A desk robot's loudspeaker faces the rear cover and needs a closed space behind it. This part gives that space and bridges the chassis. Datum: case centre, on the chassis's rear seat; y up, z rearward.

- Chassis: 2.2 mm screws at (±28, 0); tenons 1.2x4, 1.6 high, at (±28, 13).
- Speaker: 28 across, rim 1.1 thick, axis (0, 2), face at z 4. Its two 0.7 mm wires come with a plug fitted.
- Back volume at least 8 cm3, closed to sound but able to follow air pressure.
- Cover: inner face at z 6. A thumb presses it with 100 N, and it needs backing round the speaker.
- Gasket: self-adhesive foam ring between speaker and cover, 31.6 across, bore 25, 3 thick and pressed to 2. It sticks to the speaker and to this part.
- An antenna, 20x7, sits on the rear side at (20.5, 3). Its lead and the speaker's go forward.
- Room: 63 wide, y -16 to 20, or 18.5 behind z 1.6; forward to z -20 within 40 across.
- Quantity: 1,500 a year.

Cup, bridge and speaker seat come as one PC-ABS moulding, with no joint to leak.

The plate is 62 x 33.4 mm and 1.6 thick. The cup reaches 18 mm forward, with a mean bore of 25.9 mm over 20.4 mm: 10.7 cm3, or about 9 with the speaker in. Inside and outside are both drafted, so the wall stays near 1.6 mm. A 1 mm hole in the floor lets pressure even out; it is small enough to cover with damping mesh.

The speaker drops into a seat 28.3 mm across. The ring round it ends level with its face, so the gasket covers the gap between them and holds the speaker in. Because its plug is already fitted, the wires can't be threaded through a hole. They lie in an open groove, 1.6 wide and 0.7 deep, below a gap in the ring that foam can close.

Four posts end 0.3 mm short of the cover and catch it under a thumb. Two notches in the lower edge lead the wires forward, and two fingers hold them against the cup.

CAD program (CadQuery, mm):

```python
"""Speaker box. A bridge across the chassis with the speaker's cup; it also carries the antenna."""

import cadquery as cq

WIDTH = 70
DEPTH = 46
WALL = 2
RIB_H = 1.5
LEAD = 0.3
DEEP_DRAFT, DRAFT = 0.6, 1.5  # degrees on deep and on short moulded faces
POST_X = 28
POST_END = 38
SCREW_HOLE = 2.4
TENON_W, TENON_T, TENON_Y, TENON_PLAY = 4, 1.2, 13, 0.2  # locate the speaker box
BOX_T, BOX_PLAY, BOX_BOTTOM, BOX_TOP, BOX_R, BOX_ROOT_R = 1.6, 0.5, -14.7, 18.7, 1, 0.4
SPEAKER_Y, CUP_BORE, CUP_DEPTH, CUP_R = 2, 26.4, 18, 1  # closed back of 9 cm3
RING_D = 31.6
SPEAKER_PLAY = 0.15
GASKET_GAP = 2
VENT_D = 1
STOP_D, STOP_R, STOP_PLAY = 2.4, 18.5, 0.3  # four posts that back the grille against a thumb
WIRE_D, GAP_W, GROOVE_W, GROOVE_END = 0.7, 4, 1.6, 20.5  # speaker wires; the open gap in the ring and the groove that they lie in
CLIP_W, CLIP_T, CLIP_H, CLIP_GAP = 4, 1.2, 6, 1.2
ANTENNA_AT = (20.5, 3)
NOTCH_W = 3
NOTCH_H = 4.5
SPEAKER_D = 28
SPEAKER_RIM_H = 0.6
SPEAKER_SHEET = 0.5
COVER_T = 2
COVER_Z = DEPTH - COVER_T
COVER_REACH = COVER_Z - POST_END
SPEAKER_Z = COVER_Z - GASKET_GAP
SIDE_POSTS = [(sx * POST_X, 0) for sx in (-1, 1)]


def speaker_plane(z):
    """A workplane at height z, centred on the speaker."""
    return cq.Workplane("XY", origin=(0, SPEAKER_Y, z))


half = WIDTH / 2 - WALL - RIB_H - BOX_PLAY
rim = SPEAKER_Z - POST_END

# notches for the leads of speaker and antenna
notches = (
    cq.Workplane("XY", origin=(0, BOX_BOTTOM, 0))
    .rarray(2 * ANTENNA_AT[0], 1, 2, 1)
    .rect(NOTCH_W, 2 * NOTCH_H)
    .extrude(BOX_T)
)
plate = (
    cq.Workplane("XY", origin=(0, BOX_BOTTOM, 0))
    .box(2 * half, BOX_TOP - BOX_BOTTOM, BOX_T, centered=(True, False, False))
    .cut(notches)
    .edges("|Z")
    .fillet(BOX_R)
    .faces(">Z")
    .edges()
    .chamfer(LEAD)
)

# cup
cup = (
    speaker_plane(0)
    .circle(CUP_BORE / 2 + BOX_T)
    .extrude(-CUP_DEPTH, taper=DRAFT)
    .faces("<Z")
    .edges()
    .fillet(CUP_R + BOX_T)
)

# ring round the speaker
ring = speaker_plane(BOX_T).circle(RING_D / 2).extrude(rim - BOX_T, taper=DRAFT)

# stops behind the grille
stops = (
    speaker_plane(BOX_T)
    .polarArray(STOP_R, 45, 360, 4)
    .circle(STOP_D / 2)
    .extrude(COVER_REACH - BOX_T - STOP_PLAY, taper=DRAFT)
)

# fingers that keep the leads against the cup
clip_x = CUP_BORE / 2 + BOX_T + CLIP_GAP + CLIP_T / 2
fingers = (
    speaker_plane(0)
    .pushPoints([(-clip_x, 0), (clip_x, 0)])
    .rect(CLIP_T, CLIP_W)
    .extrude(-CLIP_H, taper=DEEP_DRAFT)
)

# the edges where cup, ring, stops and fingers rise from the plate
roots = cq.selectors.BoxSelector(
    (-18, BOX_BOTTOM + 2 * LEAD, -0.1),
    (18, BOX_TOP - 2 * LEAD, BOX_T + 0.1),
    boundingbox=True,
)
box = plate.union(cup).union(ring).union(stops).union(fingers).edges(roots).fillet(BOX_ROOT_R)

bore = (
    speaker_plane(rim)
    .circle(CUP_BORE / 2)
    .extrude(-(rim + CUP_DEPTH - BOX_T), taper=DRAFT)
    .faces("<Z")
    .edges()
    .fillet(CUP_R)
)
box = box.cut(bore)

# the speaker's seat
box = (
    box.copyWorkplane(speaker_plane(rim))
    .pushPoints([(0, 0)])
    .cskHole(
        SPEAKER_D + 2 * SPEAKER_PLAY,
        SPEAKER_D + 2 * (SPEAKER_PLAY + LEAD),
        90,
        depth=SPEAKER_RIM_H + SPEAKER_SHEET,
    )
)

# bleed hole
box = box.cut(speaker_plane(-CUP_DEPTH).circle(VENT_D / 2).extrude(BOX_T))

# the speaker's lead is laid in from the rear, plug and all
for width, floor in ((GAP_W, BOX_T), (GROOVE_W, BOX_T - WIRE_D)):
    box = box.cut(
        speaker_plane(floor)
        .center(-GROOVE_END / 2, 0)
        .box(GROOVE_END, width, rim, centered=(True, True, False))
    )

# screw holes and mortises
screw_holes = cq.Workplane("XY").pushPoints(SIDE_POSTS).circle(SCREW_HOLE / 2).extrude(BOX_T)
mortises = (
    cq.Workplane("XY")
    .pushPoints([(x, TENON_Y) for x, _ in SIDE_POSTS])
    .rect(TENON_T + 2 * TENON_PLAY, TENON_W + 2 * TENON_PLAY)
    .extrude(BOX_T)
)

result = box.cut(screw_holes).cut(mortises)
```
